This is the inner member of a telescopic upright that stands on a wearer's hip and carries an arm support. It slides in an outer tube of 18 mm bore. The guides and end plugs will be turned to suit your section.

Heights are from the centre of the foot's ball. The foot plug's shoulder is at 15 mm, and a 3 mm spring pin crosses the plug fore and aft at 32. Inside your part the foot plug reaches up to 38. The top plug's shoulder is at 265. On the lowest height setting, the outer tube's lower guide surrounds your part from 73 to 89. A lock button with a 5.94 mm shank points sideways to the wearer at 253, and your part must guide it. On the opposite side, an M3 screw passes into the top plug at 241.

Bending reaches 15 N m fore and aft near the foot; beyond that the soft belt gives way. The lower end is exposed to sweat, rain and knocks. Water must be able to leave. Weight counts, since it is worn all day.

Interfaces set the length, 265 − 15 = 250 mm; the section is my choice. I take 16 × 1.5 mm stock tube in 6061-T6. It leaves 1 mm a side in the 18 mm bore, so the turned guides do the sliding and the two metal tubes do not rub. Sawing and a drill jig are all it needs, and black anodising protects the exposed end.

The button's hole is 6 mm, in one wall only, and guides the 5.94 mm shank closely. The screw's hole opposite is 3.4 mm, a plain clearance for M3.

Two 3 mm holes cross the tube fore and aft: one for the foot pin at 32 mm and a drain at 42. Water that stands below the drain runs out when the unit is laid down. The drain is just above the foot plug, and its upper edge, at 43.5 mm, stays 29.5 mm below the outer tube's lower guide even on the lowest height setting. A drain at 82 mm would lie under that guide there, which would all but shut it. Both holes sit in the line of greatest bending stress and cut the section from 227 to about 168 mm³. At 15 N m that gives 89 MPa, against a yield of about 240. These holes remain the tube's weak point, at about 40 N m.

The model, in CadQuery:

```python
"""Lower tube."""

import cadquery as cq

CLEAR = {3: 3.4, 4: 4.5}  # clearance holes
LOWER_D = 16
LOWER_WALL = 1.5
LOWER_Z = (15, 265)
FOOT_PIN_Z = 32
DRAIN_Z = 42  # just above the foot plug, and below the outer tube's guide on every setting
BUTTON_Z = 253
KEY_Z = 241
BUTTON_GUIDE = 6

tube = (
    cq.Workplane("XY", origin=(0, 0, LOWER_Z[0]))
    .circle(LOWER_D / 2)
    .circle(LOWER_D / 2 - LOWER_WALL)
    .extrude(LOWER_Z[1] - LOWER_Z[0])
)

cross_holes = (
    cq.Workplane("YZ")
    .pushPoints([(0, FOOT_PIN_Z), (0, DRAIN_Z)])
    .circle(3 / 2)
    .extrude(LOWER_D, both=True)
)
button_hole = (
    cq.Workplane("XZ", origin=(0, 0, BUTTON_Z))
    .circle(BUTTON_GUIDE / 2)
    .extrude(-LOWER_D / 2)
)
key_hole = (
    cq.Workplane("XZ", origin=(0, 0, KEY_Z))
    .circle(CLEAR[3] / 2)
    .extrude(LOWER_D / 2)
)

result = tube.cut(cross_holes).cut(button_hole).cut(key_hole)
```
